A 24 V gearmotor turns each axis of a water cannon through a worm and wheel. The axis must stay put when the power is off.

Datum: middle of the worm, z toward the motor.

- Wheel: bronze, module 1.5, 54 teeth, right-handed, 85 mm outside, throated for a single-start worm of 18 mm pitch diameter; centres 49.5 mm apart
- Bearings: 12 mm bore, 6 wide, at z ±22.5 to ±28.5; both are pressed on from the ends
- Lip seal on 12 mm, z 30.5 to 33.5
- Motor: 9 mm square socket, from z 34.5 to 43.5
- Blind cap at z −31
- The worm is screwed in through a 24 mm bore
- 160 rpm; 1.5 N m rated, 2.2 N m at stall; thrust 1.26 kN
- Grease-lubricated; 2,400 a year

Lead angle decides the locking: atan(1.5/18) = 4.8° with a single start, shallow enough that a wheel at rest cannot drive the worm: that takes a friction coefficient above tan 4.8° × cos 20° = 0.08, and greased bronze on steel has 0.1 or more at rest. The watering truck's shaking can lower it and let the axis creep, so the hold must be tried on the moving truck with the power off; if it creeps, the motor needs a brake. The price is sliding friction, so the thread must be hard and smooth against bronze. I turn it from 420 stainless, harden it, then grind and polish.

The thread is 30 mm long. The wheel's outside cuts the pitch line over 2 × √(42.5² − 40.5²) = 26 mm, which the thread covers. The worm's 21 mm outside passes the 24 mm bore.

Beside the thread the shank is 14 mm, just under the 14.4 mm root, so the groove runs out freely. Its shoulders at ±22.5 mm pass the thrust to the bearings.

The motor's end is an 8.92 mm square, 8 mm long. Its corners would measure 12.6 mm, so the 12 mm journal trims them and the bearing slides over. At 2.2 N m the square sees about 15 MPa in torsion.

CAD program (build123d, mm):

```python
"""Worm. Single start, right hand; the groove crosses +X in the middle."""

import math
from build123d import *

TIGHT = 0.01
MODULE = 1.5
PRESSURE_ANGLE = 20
WORM_PD, WORM_LENGTH, WORM_SHANK = 18, 30, 14
LEAD = math.pi * MODULE
WORM_BEARING = JOURNAL_D, TUNNEL_BORE, WORM_BEARING_W = 12, 24, 6  # 7901, angular contact, for the worm's thrust of 1260 N at stall
TUNNEL_END = 34
PLUG_H = 5
SHIM_T = 0.5
WORM_SHOULDER = TUNNEL_END - PLUG_H - SHIM_T - WORM_BEARING_W
WORM_END = 42
SQUARE = 9
SQUARE_L = 8


def tan(degrees):
    return math.tan(math.radians(degrees))


def chamfered(points):
    """A closed contour in which each (r, z, chamfer) has become the chamfer's two ends."""
    contour = []
    for before, point, after in zip(points[-1:] + points, points, points[1:] + points[:1]):
        ways = [(Vector(*other[:2]) - Vector(*point[:2])).normalized() * point[2] for other in (before, after)] if len(point) > 2 else [Vector()]
        contour += [(point[0] + way.X, point[1] + way.Y) for way in ways]
    return contour


def half_section(points, grooves=()):
    """The section of a round piece about Z, less its grooves (from, to, root diameter)."""
    with BuildSketch(Plane.XZ) as sketch:
        Polygon(*chamfered(points), align=None)
        for start, end, root in grooves:
            with Locations((root / 2, start)):
                Rectangle(5, end - start, align=Align.MIN, mode=Mode.SUBTRACT)
    return sketch.sketch


WORM_ROOT_R, WORM_TIP_R = WORM_PD / 2 - 1.2 * MODULE, WORM_PD / 2 + MODULE
SQUARE_PLAY = 0.08
WORM_GROOVE_TIP = LEAD / 2 - 2 * (WORM_PD / 2 - WORM_ROOT_R) * tan(PRESSURE_ANGLE)


def worm_section(journal):
    half = [(journal / 2, WORM_SHOULDER), (WORM_SHANK / 2, WORM_SHOULDER), (WORM_SHANK / 2, WORM_LENGTH / 2 + 2), (WORM_TIP_R, WORM_LENGTH / 2)]
    return [(0, PLUG_H - TUNNEL_END), (journal / 2, PLUG_H - TUNNEL_END, 0.5), *[(r, -z) for r, z in half], *half[::-1], (journal / 2, WORM_END, 0.5), (0, WORM_END)]


reach = WORM_TIP_R + 0.3
flank = WORM_GROOVE_TIP / 2 + (reach - WORM_ROOT_R) * tan(PRESSURE_ANGLE)
groove = Face(Wire.make_polygon([(WORM_ROOT_R, 0, -WORM_GROOVE_TIP / 2), (reach, 0, -flank), (reach, 0, flank), (WORM_ROOT_R, 0, WORM_GROOVE_TIP / 2)]))
turn = Solid.sweep(groove, Wire([Edge.make_helix(LEAD, LEAD, WORM_PD / 2)]), is_frenet=True)
with BuildPart() as worm:
    revolve(half_section(worm_section(JOURNAL_D + TIGHT)).rotate(Axis.Z, 45))
    for k in range(-4, 4):
        add(turn.moved(Pos(0, 0, k * LEAD)), mode=Mode.SUBTRACT)
    with BuildSketch(Plane.XY.offset(WORM_END)):
        Circle(JOURNAL_D)
        Rectangle(SQUARE - SQUARE_PLAY, SQUARE - SQUARE_PLAY, mode=Mode.SUBTRACT)
    extrude(amount=-SQUARE_L, mode=Mode.SUBTRACT)

result = worm.part
```
